Thermoformed ABS covers close both ends of an indoor robot, and M4 button-head screws hold them down onto a metal bridge. The formed wall is nominally 3 mm but can thin to 1.2 mm, too weak and uneven to clamp. A hard pad is needed between wall and bridge, where there are 3 mm of height under a wall of full thickness; the screw heads, 7.6 mm across, pass through the wall and bear on it. Four places have a single screw, 9 mm from the cover's inner end face. Two more have a pair of screws 34 mm apart, in a line 7.7 mm from the edge of an opening. One design should serve all six places, which makes 600 pads a year.

The pad gives the screw a firm seat at a known height, whatever the plastic's thickness. I cut it by laser from 3 mm 5052 sheet, which fills the height under a full 3 mm wall and needs only deburring. Where the wall has thinned to 1.2 mm, 1.8 mm is left between it and the pad. So a jig sets the pad's top 3 mm below the cover's outer face, and a gap-filling adhesive takes up the rest.

It is 60 × 15 mm. The width is set by the tightest place: 7.5 mm from the screw line to the pad's edge, against 7.7 mm to the opening. The length gives about 750 mm² or more for the adhesive that holds it to the cover, and spreads the pull along the thin wall.

Three 5 mm holes stand 17 mm apart. A single screw uses the middle one and a pair uses the outer two, so there is only one part to stock. The holes leave an M4 screw 0.5 mm of play on each side, for the cover's position. Corners of 2 mm radius and the deburred edges keep it safe to handle.

The part in build123d (millimetres):

```python
"""Cover pad. A screw at a cover's edge takes its middle hole, and a pair beside the opening the outer two."""

from build123d import *

COVER_PAD, COVER_PAD_HOLE, COVER_PAD_PITCH = (60, 15, 3), 5, 17
CENTRE = ((0, 0),)
LOW = (Align.CENTER, Align.CENTER, Align.MIN)


def disc(d, z0, z1, at=CENTRE, mode=Mode.ADD):
    with Locations(*[(x, y, z0) for x, y in at]):
        Cylinder(d / 2, z1 - z0, align=LOW, mode=mode)


def bore(d, z0, z1, at=CENTRE):
    disc(d, z0, z1, at, Mode.SUBTRACT)


def block(dx, dy, z0, z1, at=CENTRE, r=0, mode=Mode.ADD):
    with BuildSketch(Plane.XY.offset(z0)) as plan:
        with Locations(*at):
            RectangleRounded(dx, dy, r) if r else Rectangle(dx, dy)
    extrude(plan.sketch, z1 - z0, mode=mode)


with BuildPart() as pad:
    block(*COVER_PAD[:2], 0, COVER_PAD[2], r=2)
    bore(COVER_PAD_HOLE, 0, COVER_PAD[2], [(k * COVER_PAD_PITCH, 0) for k in (-1, 0, 1)])

result = pad.part
```
